- Two of these hold a sheet cover on the front of a robot's steel hull, one inside each of the cover's side flanges.
- Datum: the hull's lower edge and its flat front plate. That plate contains explosions, so no screw may enter it. Welding is allowed.
- Cover: 2 mm sheet, from 33 to 268 above the edge. Its side flanges have 5.5 mm holes, 10 out from the plate, at heights of 60, 147 and 255.
- The cover's front lies 39 out from the plate, inside.
- A strap that leads static to the ground, with an eye for M6, must be reachable with the cover on.
- Load: the cover's weight, about 1.2 kg.
- Outdoors. 120 a year.

With no screw allowed in the plate, the threads need metal of their own. A length of 12 x 20 flat bar, sawn, drilled, tapped and welded on, is the least work. S235 welds to the hull and is painted with it.

The 20 mm side faces the cover's flange, and an M5 thread through the 12 mm behind it is more than two diameters long. Standing 20 out from the plate puts the cover's holes on the bar's middle line, and stays well inside the 39 available.

The bar runs the whole 268 from the hull's edge to the cover's top. Its lowest 33 mm therefore show below the cover. There, 10 above the end, an M6 hole faces forward for the static strap, which can be changed without taking the cover off. Paint would insulate the strap, so this thread and the bar's front face round it are masked before painting, and greased against rust once the strap is on.

CAD program (build123d, mm):

```python
"""Cover post.

The origin is the middle of the bar's lower end, level with the hull's lower edge and 10 out from the front plate; -y points forward, z up.
HULL_Z, COVER_Z and COVER_SCREWS are heights above the ground.
"""

from build123d import *

HULL_Z = 75
COVER_Z = (108, 343)
COVER_SCREWS = (135, 222, 330)
POST_W, POST_OUT, EARTH_Z = 12, 20, 10
DOWN = (Align.CENTER, Align.CENTER, Align.MAX)


def bore(d, depth):
    """A hole down from each place."""
    Cylinder(d / 2, depth, align=DOWN, mode=Mode.SUBTRACT)


def facing(point, way, x=None):
    """A place at point whose z runs along way."""
    return Plane(point, z_dir=way, x_dir=x or ((1, 0, 0) if abs(way[0]) < 0.5 else (0, 1, 0))).location


high = COVER_Z[1] - HULL_Z
with BuildPart() as post:
    Box(POST_W, POST_OUT, high, align=(Align.CENTER, Align.CENTER, Align.MIN))
    with Locations(*[facing((POST_W / 2, 0, z - HULL_Z), (1, 0, 0)) for z in COVER_SCREWS]):
        bore(5, POST_W)
    with Locations(facing((0, -POST_OUT / 2, EARTH_Z), (0, -1, 0))):
        bore(6, POST_OUT)  # for the strap that leads static to the ground

result = post.part
```
